- Toothed rim that takes 865 N m from a worm to one output of a speed reducer. One in each, 25 a year.
- Worm: hardened steel, two left-hand starts, normal module 8, 14.5° lead angle, 25° pressure angle. Pitch diameter 63.9 mm, outside 79 mm, root 44 mm. Its axis crosses at right angles, 152.4 mm from the wheel's axis.
- Ratio 15.5, in both directions. The flanks slide at 4.0 m/s in polyglycol oil, up to 100 °C.
- Tooth load: 7.2 kN.
- Output play when new: 0.2° at most, including 0.05 mm of worm end play.
- Steel hub: 170.09 mm seat, 56 mm long, ending at a flange with six 11 mm screw holes and two opposite 10 mm pin holes on a 194 mm circle, each pin hole midway between two of the evenly spaced screw holes. The pins enter the rim 15 mm and must take the full torque when heat loosens the fit.
- End wall: 134.6 mm from the wheel axis.

Two starts and a ratio of 15.5 call for 31 teeth. Sliding at 4.0 m/s on hard steel calls for bronze, so the rim is CuSn12, turned from cast tube. The teeth are gashed and finished on five axes, which saves buying a special hob for 25 wheels a year.

Each tooth space wraps round the worm, so contact is along a line. The flanks are eased by 0.05 mm toward both faces to draw oil in. Backlash is 0.25 mm; with the worm's end play that gives 0.30 / 128 rad = 0.13°.

The outside is 260 mm, 4.6 mm clear of the end wall. A shallow throat keeps the tips about 2 mm off the worm's root.

The 170 mm bore leaves 25 mm under the teeth. That holds the M10 threads and pin holes with 8 mm of bronze above them. Each pin carries 865 / (2 × 0.097) = 4.5 kN, about 30 MPa on 10 × 15 mm. The pin holes run through, so the pins can be driven out.

CAD program (CadQuery, mm):

```python
"""Left-hand wheel."""

import cadquery as cq
from math import atan, cos, hypot, pi, radians, sin, sqrt, tan

INCH = 25.4
CENTRES = 6 * INCH
PITCH = {4: 0.7, 6: 1, 8: 1.25, 10: 1.5, 12: 1.75, 20: 2.5, 40: 1.5}
STARTS, TEETH, MODULE, LEAD_ANGLE, PRESSURE_ANGLE, BACKLASH = 2, 31, 8, 14.5, 25, 0.25
AXIAL_MODULE = MODULE / cos(radians(LEAD_ANGLE))
LEAD = STARTS * pi * AXIAL_MODULE
WHEEL_PD = TEETH * AXIAL_MODULE
WORM_PD = STARTS * MODULE / sin(radians(LEAD_ANGLE))
FLANK = atan(tan(radians(PRESSURE_ANGLE)) / cos(radians(LEAD_ANGLE)))  # in the worm's axial section
RIM_OD, RIM_BORE, RIM_W, RIM_CIRCLE = 260, 170, 56, 194
ROOT_R, CROWN = 2.4, 0.05  # the flanks are eased toward both faces, so that oil is drawn in
PIN_D = 10
RIM_PINS = [(-RIM_CIRCLE / 2, 0), (RIM_CIRCLE / 2, 0)]  # carry the torque when the warm bronze has lost its shrink
SCREWS = 6
SCREW_M = 10
SCREW_DEPTH = 21


def tapped(places, d, depth):
    drill = places.circle((d - PITCH[d]) / 2).extrude(-(depth + 3 * PITCH[d]))
    return places.circle(d / 2).extrude(-depth).union(drill)


def screw_circle(d, z):
    return cq.Workplane("XY", origin=(0, 0, z)).polarArray(d / 2, 90, 360, SCREWS)


def groove_width(d):
    """Axial width of the worm's groove at a diameter."""
    return LEAD / STARTS / 2 + (d - WORM_PD) * tan(FLANK)


def thread_room(r):
    """Half the axial room for the worm's thread at its radius r, with backlash and a rounded tip clearance."""
    centre = WORM_PD / 2 + 1.25 * MODULE - ROOT_R
    straight = min(r, centre + ROOT_R * sin(FLANK))
    half = (LEAD / STARTS - groove_width(2 * straight) + BACKLASH) / 2
    return half if r == straight else half - ROOT_R * cos(FLANK) + sqrt(abs(ROOT_R ** 2 - (r - centre) ** 2))


def wheel_flank(z, side, hand):
    """One flank at height z, from root to tip: the edge of what the thread sweeps as the wheel rolls on it."""
    root, pitch_r = CENTRES - sqrt((WORM_PD / 2 + 1.25 * MODULE) ** 2 - z ** 2), WHEEL_PD / 2

    def swept(r, x):
        aside, rise = sqrt(abs(r ** 2 - x ** 2)), CENTRES - x
        across = thread_room(hypot(rise, z)) + side * hand * LEAD * atan(z / rise) / (2 * pi) + CROWN * (2 * z / RIM_W) ** 2
        return across / pitch_r + abs(atan(aside / x) - aside / pitch_r)

    radii = [root + (RIM_OD / 2 + 1.5 - root) * (k / 10) ** 2 for k in range(11)]
    angles = [side * max(swept(r, root + (r - root) * k / 200) for k in range(201)) for r in radii]
    return [(r * cos(a), r * sin(a)) for r, a in zip(radii, angles)]


def tooth_gap(hand):
    """Wraps round the worm, so that each tooth bears along a line."""
    sections = []
    for z in [(RIM_W + 1) * k / 12 for k in range(-6, 7)]:
        left, right = wheel_flank(z, 1, hand), wheel_flank(z, -1, hand)
        section = (
            cq.Workplane("XY", origin=(0, 0, z))
            .spline(left)
            .lineTo(*right[-1])
            .spline(right[-2::-1], includeCurrent=True)
            .close()
        )
        sections.append(section.val())
    return cq.Solid.makeLoft(sections)


def make_rim_blank():
    throat = (
        cq.Workplane("XZ")
        .center(CENTRES, 0)
        .circle(WORM_PD / 2 - MODULE)
        .revolve(360, (-CENTRES, 0), (-CENTRES, 1))
    )
    return (
        cq.Workplane("XY", origin=(0, 0, -RIM_W / 2))
        .circle(RIM_OD / 2)
        .circle(RIM_BORE / 2)
        .extrude(RIM_W)
        .edges(cq.selectors.RadiusNthSelector(-1))
        .chamfer(4)
        .edges(cq.selectors.RadiusNthSelector(0))
        .chamfer(1.5)
        .cut(throat)
    )


hand = -1

blank, gap = make_rim_blank(), tooth_gap(hand)
gaps = [gap.rotate(cq.Vector(0, 0, 0), cq.Vector(0, 0, 1), 360 * k / TEETH) for k in range(TEETH)]
# through, so that the pins can be driven out
pins = cq.Workplane("XY", origin=(0, 0, -RIM_W / 2)).pushPoints(RIM_PINS).circle(PIN_D / 2).extrude(RIM_W)

rim = (
    cq.Workplane(obj=blank.val().cut(*gaps))
    .cut(tapped(screw_circle(RIM_CIRCLE, RIM_W / 2), SCREW_M, SCREW_DEPTH))
    .cut(pins)
)

result = rim
```
